Please design the hinge pin for the swinging arm of a grinder stand. It passes through two steel cheeks, each 4 mm thick and 34.8 mm apart over their outsides, with 10 mm reamed holes. Between them sit the arm's hub, 22.5 mm wide with a 10 mm bore, and a 2 mm nylon washer on each side, which leaves 0.3 mm of side play. An M8 lock nut, 9.2 mm high, on a 1.6 mm washer goes on the far end. Tightening it must be able to take up the play, and again after wear, without locking the arm. The worst load across the pin is about 2.6 kN, when the arm strikes its stop. The arm swings 49 degrees at every cut, in abrasive dust. 20,000 a year.

If the shoulder were as long as the bracket is wide, the nut would clamp on the shoulder and leave the play in. I make the shoulder 34 mm long, 0.8 mm short, so the nut draws the cheeks onto the nylon washers: 0.3 mm for the first play and the rest for wear.

The shoulder is ground to 9.96 mm, a close running fit in 10 mm. In double shear 2.6 kN gives 2,600 / 156 = 17 MPa. Bending is the harder case: each cheek carries 1,300 N, and its middle is 9.8 mm from the middle of the half of the hub that loads it, which gives 1,300 x 9.8 / 97 = 131 MPa. Drawn C10C yields at about 300 MPa, so it is enough. Cold heading forms the head and its 6 mm socket, the M8 thread is rolled, and zinc keeps off rust. A 7.2 mm neck, 1.6 mm long, separates thread and shoulder. It lies inside the cheek and washer, so the nut runs on full thread, with about 2 mm of thread showing beyond it. A 0.4 mm chamfer leads the shoulder into the reamed holes.

The model, in CadQuery:

```python
"""Pivot pin. A shoulder bolt. The shoulder ends inside the far cheek, so the lock nut draws the cheeks onto the thrust washers until the play is gone."""

import cadquery as cq

BRACKET_T = 4
BRACKET_GAP = 26.8
PIN_D, PIN_HEAD_D, PIN_HEAD_H, PIN_SOCKET, PIN_NECK_D, PIN_THREAD_L = 9.96, 16, 7.5, (6, 4.5), 7.2, 13
TAKE_UP = 0.8
WASHER_T = 1.6

BRACKET_W = BRACKET_GAP + 2 * BRACKET_T
PIN_L = BRACKET_W - TAKE_UP

shoulder = cq.Workplane("XY").circle(PIN_D / 2).extrude(-PIN_L).faces("<Z").edges().chamfer(0.4)
head = cq.Workplane("XY").circle(PIN_HEAD_D / 2).extrude(PIN_HEAD_H).faces(">Z").edges().fillet(0.8)
neck = cq.Workplane("XY").circle(PIN_NECK_D / 2).extrude(-PIN_L - WASHER_T)
thread = (
    cq.Workplane("XY", origin=(0, 0, -PIN_L - WASHER_T))
    .circle(4)  # M8
    .extrude(-(PIN_THREAD_L + TAKE_UP - WASHER_T))
    .faces("<Z")
    .edges()
    .chamfer(0.7)
)
socket = (
    cq.Workplane("XY", origin=(0, 0, PIN_HEAD_H))
    .polygon(6, PIN_SOCKET[0], circumscribed=True)
    .extrude(-PIN_SOCKET[1])
    .rotate((0, 0, 0), (0, 0, 1), 30)
)

result = shoulder.union(head).union(neck).union(thread).cut(socket)
```
